Inside an ROV's box hull this part carries the electronics above the battery and ties them to the rear lid, so all of it draws out together, about 2.5 kg. Datum: on the hull's centre line, 6 mm forward of its middle, x aft; z = 0 on top of the battery tray, mm.

- Rear lid: inner face x 211, M4 threads at y ±26, z 12.1. The rack must still settle on the hull's floor.
- Tray: brims out to y ±52, M3 nuts at x -45, 36, 143, y ±46.
- Boards on pressed-in standoffs, as centre and hole pitch: (86, 0) 136 x 76; (-117, 29) 80 x 32; (-118, -22) 58 x 49; (-38, 24) 55 x 21.
- Camera bracket: x -171, two 3.9 mm screws from behind at y ±12, z 50; its leads pass aft below them.
- Battery and lamp leads come up near x 188.

The bore is 122 wide; its roof is at z 70.1. Dry. Forty a year.

One laser-cut blank of 1.9 mm aluminium, bent at both ends, does the work of three parts. 5052-H32 bends without cracking, and every hole is cut in the same pass.

At the stern a lip, 76 mm wide and 20 mm high, bolts to the lid. Its two holes are slots 6.5 mm tall, so the rack finds its own height on the hull's floor. For that the two screws stay a quarter turn slack, held by thread locker: tight, they would clamp the lip, and no key reaches them once the rack is in the hull. At the bow a hoop, 80 mm wide, rises to 68.9 mm. It holds the camera bracket, and a 60 x 28 mm window under the bracket's screws passes the leads. The hoop stops 1.2 mm under the roof, so in a knock the long deck meets the hull before it can bend far.

The deck is as wide as the tray's brims, 104 mm. Two pairs of ears widen it to 120 mm and guide it in the bore with 1 mm each side, while cables pass between them. Two 28 mm holes near the stern take grommets for the leads.

CAD program (CadQuery, mm):

```python
"""Deck."""

import cadquery as cq

SIDES = (-1, 1)  # port, starboard; or bow, stern
CORNERS = [(end, side) for end in SIDES for side in SIDES]
CLEAR = {2: 2.4, 2.5: 2.9, 3: 3.4, 4: 4.5, 5: 5.5}  # clearance holes
KEEL_H, PLATE_T, GAP = 40, 10, 128
Z_FLOOR = KEEL_H + PLATE_T
Z_AXIS = Z_FLOOR + GAP / 2
Z_ROOF = Z_FLOOR + GAP
TAPPING_HOLE = 4.3
HULL_T = 6
HULL_FRONT, HULL_L = -209, 430
HULL_REAR = HULL_FRONT + HULL_L
SPIGOT_L = 10
SHEET = 1.9
BEND_R = 2
TRAY_H = 45.9
TRAY_BRIM = 52
TRAY_Z = Z_FLOOR + HULL_T
TRAY_SCREWS = [(x, side * 46) for x in (-45, 36, 143) for side in SIDES]
DECK_Z, DECK_FRONT, DECK_REAR = TRAY_Z + TRAY_H, -166, HULL_REAR - SPIGOT_L
DECK_EARS, DECK_EAR_L, DECK_EAR_W = (-156, 198), 12, 60  # the ears guide the rack in the bore
DECK_LIP_W, DECK_LIP_H, DECK_SCREWS, DECK_SLOT = 76, 20, 26, 6.5  # the slots let the rack settle on the housing's floor
HOOP_W, HOOP_H, HOOP_R = 80, Z_ROOF - HULL_T - DECK_Z - 1.2, 4  # the deck's bow end stops against the roof in a knock
HOOP_WINDOW, HOOP_WINDOW_Z = (60, 28, 6), 26  # for the camera's leads
GROMMETS, GROMMET_D = [(188, side * 18) for side in SIDES], 28  # for the battery's leads and plug, and for the lamps' leads
CLINCH_HOLE = 4.2
POWER, CONTROL = (86, 0, 180, 92, 136, 76, 0), (-117, 29, 90, 42, 80, 32, 0)
COMPUTER, MODEM = (-108, -22, 85, 56, 58, 49, -10), (-38, 24, 62, 28, 55, 21, 0)
BRACKET_SCREWS = 12
BRACKET_Z = 38


def holes_of(board):
    x, y, _, _, along, across, aft = board
    return [(x + aft + end * along / 2, y + side * across / 2) for end, side in CORNERS]


def bent_strip(start, end, height, width):
    """A strip of sheet, so wide across the deck, that runs from start to end and bends up to a height."""
    way = 1 if end > start else -1
    outer_r = BEND_R + SHEET
    bend_x, inside = end - way * outer_r, end - way * SHEET
    return (
        cq.Workplane("XZ")
        .moveTo(start, 0)
        .lineTo(bend_x, 0)
        .tangentArcPoint((end, outer_r), relative=False)
        .lineTo(end, height)
        .lineTo(inside, height)
        .lineTo(inside, outer_r)
        .tangentArcPoint((bend_x, SHEET), relative=False)
        .lineTo(start, SHEET)
        .close()
        .extrude(width / 2, both=True)
    )


DECK_END, HOOP_X = DECK_REAR - BEND_R - SHEET - 1, DECK_FRONT - BEND_R - SHEET - 1
STANDOFFS, SMALL_STANDOFFS = holes_of(POWER) + holes_of(CONTROL), holes_of(COMPUTER) + holes_of(MODEM)

# the flat sheet with its ears
deck = (
    cq.Workplane("XY")
    .moveTo((DECK_FRONT + DECK_END) / 2, 0)
    .box(DECK_END - DECK_FRONT, 2 * TRAY_BRIM, SHEET, centered=(True, True, False))
)
for x in DECK_EARS:
    ear = cq.Workplane("XY").box(DECK_EAR_L, 2 * DECK_EAR_W, SHEET, centered=(True, True, False))
    deck = deck.union(ear.translate((x, 0, 0)))
deck = deck.edges("|Z").edges("not(<X or >X or <Y or >Y)").fillet(1)
deck = deck.edges("|Z").edges("<Y or >Y").fillet(3)
deck = deck.edges("|Z").edges("<X").fillet(2)

for places, d in ((GROMMETS, GROMMET_D), (TRAY_SCREWS, CLEAR[3]), (STANDOFFS + SMALL_STANDOFFS, CLINCH_HOLE)):
    deck = deck.cut(cq.Workplane("XY").pushPoints(places).circle(d / 2).extrude(SHEET))

# the lip at the stern and the hoop at the bow
lip = bent_strip(DECK_END - 1, DECK_REAR, DECK_LIP_H, DECK_LIP_W)
hoop = bent_strip(DECK_FRONT + 1, HOOP_X, HOOP_H, HOOP_W).edges("|X").edges(">Z").fillet(HOOP_R)
deck = deck.union(lip).union(hoop)

window_w, window_h, window_r = HOOP_WINDOW
window = (
    cq.Workplane("YZ", origin=(HOOP_X, 0, HOOP_WINDOW_Z))
    .box(window_w, window_h, SHEET, centered=(True, True, False))
    .edges("|X")
    .fillet(window_r)
)
bracket_holes = (
    cq.Workplane("YZ", origin=(HOOP_X, 0, 0))
    .pushPoints([(side * BRACKET_SCREWS, Z_AXIS + BRACKET_Z - DECK_Z) for side in SIDES])
    .circle(TAPPING_HOLE / 2)
    .extrude(SHEET)
)
slots = (
    cq.Workplane("YZ", origin=(DECK_REAR, 0, 0))
    .pushPoints([(side * DECK_SCREWS, Z_AXIS - DECK_Z) for side in SIDES])
    .slot2D(DECK_SLOT, CLEAR[4], 90)
    .extrude(-SHEET)
)

result = deck.cut(window).cut(bracket_holes).cut(slots)
```
